Hot compressed air is spread over nine small tubes by an upright copper header, and gathered by a second one. One end of each header is open and must be closed for good.
- Header: copper pipe 28 × 1 mm, cut square.
- The nearest small tube is 8 mm in diameter. Its axis lies 11 mm from the open end, and it stands 2 mm into the header's bore, so nothing may touch it.
- Air at up to 14 bar and 80 °C, with a proof test at 21 bar.
- The closure must stay airtight, with wet air on its inner side.
- Two headers in each dryer make 2400 closures a year.

A plain copper disc, brazed into the bore, closes the pipe. Copper on copper brazes without flux. The disc is turned from bar and parted off, then tumbled.

Its diameter is 25.9 mm in a 26 mm bore. The 0.05 mm gap all round draws the braze metal in. A 0.5 mm chamfer on the inner end helps it into the pipe.

The small tube's wall begins 11 − 4 = 7 mm from the header's end. At 5 mm thick, the disc sits flush with the end and stays 2 mm clear of the tube.

That thickness is ample. At 14 bar the air pushes with 1.4 × π × 13² = 743 N, and the joint's 366 mm² carries 2 MPa in shear. The disc bends at 1.24 × 1.4 × (13 / 5)² = 12 MPa; the proof test raises this to 18 MPa, and soft copper yields near 60.

The model, in OpenSCAD:

```openscad
// Header plug.

$fn = 96;

EDGE_BREAK = 0.5;
BRAZE_PLAY = 0.1;
AIR_PIPE_D = 28;
AIR_PIPE_WALL = 1;
HEADER_PLUG = 5;

// A round boss, its top edge chamfered.
module pin(d, length, edge_break) {
    rotate_extrude()
        polygon([
            [0, 0],
            [d / 2, 0],
            [d / 2, length - edge_break],
            [d / 2 - edge_break, length],
            [0, length]
        ]);
}

pin(AIR_PIPE_D - 2 * AIR_PIPE_WALL - BRAZE_PLAY, HEADER_PLUG, EDGE_BREAK);
```
